This part closes the top of a robot's inner tower and carries what staff reach under the lid.

Datum: midway between two sensor-head dowels; x rearward, y to the right.

- Tower: flanges at y ±160 to ±200 from x 78, M6 threads at x 116 and 208, y ±174.
- Sensor head, 3 kg, centred at x -75: 6 mm dowels at y ±40, which must slip out yet repeat its position; M6 screws at x 46, y ±30.
- Lid buffers, M6: x 68, y ±150.
- Front-cover blocks, 24 mm wide, M6: x 152, y ±255.
- Bottle, 71 mm with an 82 mm collar, hanging at x 188, y 120.
- Switch and brake lever, 22 mm barrels, with nuts below that go on before the plate is fitted to the tower: y -110, x 83 and 158.
- Screws go in from above; no access below.
- 300 a year.

Everything here bolts to one level, so a flat plate does it: 3 mm S235, laser cut and powder coated, with no bends.

The sensor head hangs out in front. Its 3 kg, doubled for bumps, is 60 N at 153 mm ahead of the tower's flanges, or 9 N m. Even if only a strip 80 mm wide, as far across as the dowels, carried it, that would be 77 MPa, a third of the yield strength.

Nobody can hold a nut below, so cover blocks, head and buffers get 8.7 mm holes for pressed-in M6 nuts. The tower screws pass through 6.6 mm holes. The dowel holes are not lasered, since an error of 0.1 mm in their pitch would jam dowels that have only 0.04 mm of play. They are drilled and reamed to 6.05 mm after coating, in the same jig as the head's foot, after which the head lifts off and returns to its place.

Two ears, 48 mm wide, reach out to y ±276 for the cover blocks; the rest stops at ±210. The front corners are cut back toward the rounded nose. The bottle's 72 mm hole lets its body through and stops its collar.

CAD program (CadQuery, mm):

```python
"""Top deck. Here x = 0 lies 258 mm behind the brief's datum, so the dowels are at x = -258; the underside is at z = 900."""

import math
import cadquery as cq

WIDEST = (28, 304)
SIDE_R = 1295
SKIN = 4
BUTTON_HOLE = 22.3
BUFFER_AT = (-190, 150)  # the shut lid lies on two buffers, which are set to squeeze its seal by 8
TOWER_Y = 200
TOWER_TOP = 900
TOP_BOLTS = [(x, s * 174) for x in (-142, -50) for s in (1, -1)]
SHELF_T = 3
TOP_DECK_Z = TOWER_TOP + SHELF_T
CLEAT_BOLT = 38
SHELL_LUG_X = -110
MAST_X = -283
MAST_BOLTS, MAST_DOWELS, DOWEL = [(-212, 30), (-212, -30)], [(-258, 40), (-258, -40)], (6, 10)  # the screws lie under the lid; the dowels keep the sensors' calibration
CLINCH_D = 8.7  # the hole for a self-clinching nut M6
BOTTLE_AT, SWITCH_AT, RELEASE_AT = (-70, 120), (-175, -110), (-100, -110)
SIDES = (1, -1)
CLEAR = {3: 3.4, 4: 4.5, 5: 5.5, 6: 6.6, 8: 9}


def pair(x, y):
    return [(x, s * y) for s in SIDES]


def both_sides(half):
    """The corners of an outline that is symmetric about the x axis."""
    return half + [(x, -y) for x, y in half[::-1]]


def cleat_bolt(x):
    """The bolt of a cleat that meets the inside of the shell's side arc at that x."""
    cx, cy, r = WIDEST[0], WIDEST[1] - SIDE_R, SIDE_R - SKIN
    a = math.asin((x - cx) / r)
    return cx + (r - CLEAT_BOLT) * math.sin(a), cy + (r - CLEAT_BOLT) * math.cos(a)


TOP_NUTS = [*pair(*cleat_bolt(SHELL_LUG_X)), *MAST_BOLTS, *pair(*BUFFER_AT)]
DOWEL_SLIP = DOWEL[0] + 0.05

half = TOWER_Y + 10
outline = both_sides([
    (-2, half),
    (SHELL_LUG_X + 24, half),
    (SHELL_LUG_X + 24, 276),
    (SHELL_LUG_X - 24, 276),
    (SHELL_LUG_X - 24, half),
    (-250, half),
    (MAST_X - 10, 110),
])

deck = (
    cq.Workplane("XY", origin=(0, 0, TOWER_TOP))
    .polyline(outline)
    .close()
    .extrude(SHELF_T)
)
# the nose corners, the corners of the shell lugs, the tail corners
deck = deck.edges("|Z").filter(lambda e: e.Center().x < -240).fillet(30)
deck = deck.edges("|Z").filter(lambda e: abs(e.Center().x - SHELL_LUG_X) < 25).fillet(6)
deck = deck.edges("|Z").filter(lambda e: e.Center().x > -3).fillet(4)

result = (
    deck.faces(">Z")
    .workplane(origin=(0, 0, TOP_DECK_Z))
    .pushPoints(TOP_BOLTS)
    .hole(CLEAR[6])
    .pushPoints(TOP_NUTS)
    .hole(CLINCH_D)
    .pushPoints([BOTTLE_AT])
    .hole(72)
    .pushPoints([SWITCH_AT, RELEASE_AT])
    .hole(BUTTON_HOLE)
    .pushPoints(MAST_DOWELS)
    .hole(DOWEL_SLIP)
)
```
